This is the middle of the lower steering shaft, between two universal joints whose centres are 240 mm apart. A yoke is welded to each end.

The yokes are S355 forgings that stay as welded. Each has a round back, 32 mm across with its edge rounded by 1.5 mm, with a 14 mm hole 13 mm deep. The back keeps its forging draft: it stands 38 mm from its joint's centre along the parting line, and falls away by 3.5° to either side. Both must sit true to the axis, at the right distance and with their eyes parallel before the welder starts.

Steering abuse reaches 150 N m. The joints run at up to 25°, so the peak in this shaft is higher. It must not take a permanent twist. We'd like to avoid any heat treatment, before or after welding. The shaft hangs low in the vehicle and gets mud, stones and a pressure washer. Make 20,000 a year.

At 25° the peak torque is 150/cos 25° = 166 N m. A stronger alloy steel would allow a thinner bar but would harden beside the welds and need a temper. S355 welds as it is, so the diameter does the work. At 18 mm the shear is 145 MPa, or 250 MPa equivalent, against a yield of 345 MPa. At 16 mm it would be 357 MPa, and the bar's skin would yield.

The bar is turned at its ends only. Shoulders 164 mm apart meet the yokes' backs along the parting line and set the length. To either side the draft opens a gap, up to 0.55 mm at the bar's edge, which the weld bridges. Spigots 8 mm long and 13.96 mm across centre the yokes with 0.04 mm of play, and a 0.8 mm chamfer leads them in. The yokes can still turn on them, and rock by about 0.3° on the parting line, so the welding fixture must hold each yoke by its eyes.

The yoke's back leaves 5.5 mm of face all round the bar, enough for a 4 mm fillet weld. The torque goes through that weld, not through the thinner spigot.

The part in CadQuery (millimetres):

```python
"""Long bar."""

import cadquery as cq

BAR_YOKE_L = 38
BAR_D = 18
LONG_SPAN = 240
SPIGOT_D, SPIGOT_L, SPIGOT_PLAY, SPIGOT_LEAD = 14, 8, 0.04, 0.8
d = BAR_D
length = LONG_SPAN - 2 * BAR_YOKE_L

spigots = (
    cq.Workplane("XY")
    .cylinder(length + 2 * SPIGOT_L, (SPIGOT_D - SPIGOT_PLAY) / 2)
    .faces("<Z or >Z")
    .edges()
    .chamfer(SPIGOT_LEAD)
)

result = cq.Workplane("XY").cylinder(length, d / 2).union(spigots)
```
